- Joins the first wheel of a servo's gear train to the second mesh, and turns on a 2.985 mm pin, which stands loose in bushes of 3.0 mm bore. z = 0 is its lower end.
- First wheel: 1.5 mm thick, z 0.1 to 1.6. Its hole has the form of 14 teeth, module 0.4, shift +0.3, cut off at 5.7 mm diameter.
- Driven wheel: 51 teeth, module 0.4, 20 degrees, shift −0.3, z 3.0 to 5.0, centres 13.0 mm.
- A fixed bush ends at z −0.1. A slower pinion, 9.7 mm across, rests above from z 5.5.
- Load: 0.08 N m, 28 N on the teeth at stall; up to 3,300 rpm, greased.
- Quantity: 20,000 a year.

Fourteen teeth with a shift of +0.3 match the wheel's hole and the driven wheel. The same teeth serve twice: over the first 1.6 mm they are turned down to 5.74 mm and pressed into the wheel, and above that they run at their full 6.64 mm.

The pressed wheel squeezes the sleeve, which is only 0.9 mm thick under the roots. The bore is therefore ground to 3.02 mm. It is expected to close by up to 0.02 mm and still turn on the pin; this is to be measured.

A slower pinion rests on the upper end. A plain thrust face, 4.5 mm across and 0.3 mm high, lies inside the 4.84 mm root circle, so no tooth ends rub there. At the lower end they do: the bush's flat face is 5.1 mm across and reaches 0.13 mm past the root circle. Spur teeth give no end thrust, and the face is greased. The thrust face and the fast bore are why the steel is case-hardened. The length of 5.4 mm leaves 0.1 mm of end play on each side.

The model, in CadQuery:

```python
"""First pinion."""

import math
import cadquery as cq

PRESSURE_ANGLE = 20


class Gear:
    def __init__(self, module, teeth, shift, thinning=0.04):
        self.module = module
        self.teeth = teeth
        self.shift = shift
        self.thinning = thinning  # of each tooth: half the backlash

    @property
    def tip(self):
        return round(self.module * (self.teeth + 2 + 2 * self.shift), 3)

    @property
    def root(self):
        return round(self.module * (self.teeth - 2.5 + 2 * self.shift), 3)


PINION_1 = Gear(0.4, 14, 0.3)
GEAR_EDGE, END_PLAY, PRESS = 0.15, 0.1, 0.04
PINION_1_H = 5.4
SEAT_1_D = 5.7
WHEEL_1_H = 1.5
SEATS_1 = [(SEAT_1_D + PRESS, END_PLAY + WHEEL_1_H)]
THRUST_D, THRUST_H = 4.5, 0.3  # plain thrust face inside the teeth's roots, on the upper end
PIN_BORE = 3.0
CLOSE_IN = 0.02  # the thin sleeve is ground this much wider in the bore, which is expected to close again under the pressed wheel


def polar(r, degrees):
    return r * math.cos(math.radians(degrees)), r * math.sin(math.radians(degrees))


def star(gear, outside):
    """The outline of involute teeth that end at that diameter. A tooth stands on +X."""
    angle, pitch_r, step = math.radians(PRESSURE_ANGLE), gear.module * gear.teeth / 2, 360 / gear.teeth
    base_r, root_r, tip_r = pitch_r * math.cos(angle), gear.root / 2, outside / 2
    involute = lambda a: math.tan(a) - a
    at_base = (math.pi / 2 + 2 * gear.shift * math.tan(angle) - gear.thinning / gear.module) / gear.teeth + involute(angle)
    half = lambda r: math.degrees(at_base - involute(math.acos(min(base_r / r, 1))))
    start_r = max(base_r, root_r)
    radii = [start_r + (tip_r - start_r) * share for share in (0, 0.12, 0.35, 0.65, 1)]
    outline = cq.Workplane("XY").moveTo(*polar(root_r, -half(start_r)))
    for k in range(gear.teeth):
        middle = k * step
        if root_r < base_r:
            outline = outline.lineTo(*polar(base_r, middle - half(base_r)))
        outline = (
            outline
            .spline([polar(r, middle - half(r)) for r in radii[1:]], includeCurrent=True)
            .threePointArc(polar(tip_r, middle), polar(tip_r, middle + half(tip_r)))
            .spline([polar(r, middle + half(r)) for r in radii[-2::-1]], includeCurrent=True)
        )
        if root_r < base_r:
            outline = outline.lineTo(*polar(root_r, middle + half(base_r)))
        outline = outline.threePointArc(
            polar(root_r, middle + step / 2), polar(root_r, middle + step - half(start_r))
        )
    return outline.close()


def pinion_profile(gear, height, seats, hub=0.0):
    """A pinion's outside as (radius, z), from the end that takes the wheel at z = 0. hub: the height of a plain thrust face on the other end."""
    tip_r, teeth_top, start, steps = gear.tip / 2, height - hub, 0, []
    for d, end in seats:
        steps += [(d / 2 - GEAR_EDGE, start), (d / 2, start + GEAR_EDGE), (d / 2, end)]
        start = end
    thrust = [(THRUST_D / 2, teeth_top), (THRUST_D / 2, height - 0.1), (THRUST_D / 2 - 0.1, height)] if hub else []
    return [*steps, (tip_r, start), (tip_r, teeth_top - GEAR_EDGE), (tip_r - GEAR_EDGE, teeth_top), *thrust]


gear = PINION_1
height = PINION_1_H
seats = SEATS_1
hub = THRUST_H
close_in = CLOSE_IN

r = (PIN_BORE + close_in) / 2
bore = [(r + GEAR_EDGE, height), (r, height - GEAR_EDGE), (r, GEAR_EDGE), (r + GEAR_EDGE, 0)]
blank = (
    cq.Workplane("XZ")
    .polyline(pinion_profile(gear, height, seats, hub) + bore)
    .close()
    .revolve(360, (0, 0, 0), (0, 1, 0))
)

result = blank.intersect(star(gear, gear.tip + 0.04).extrude(height))
```
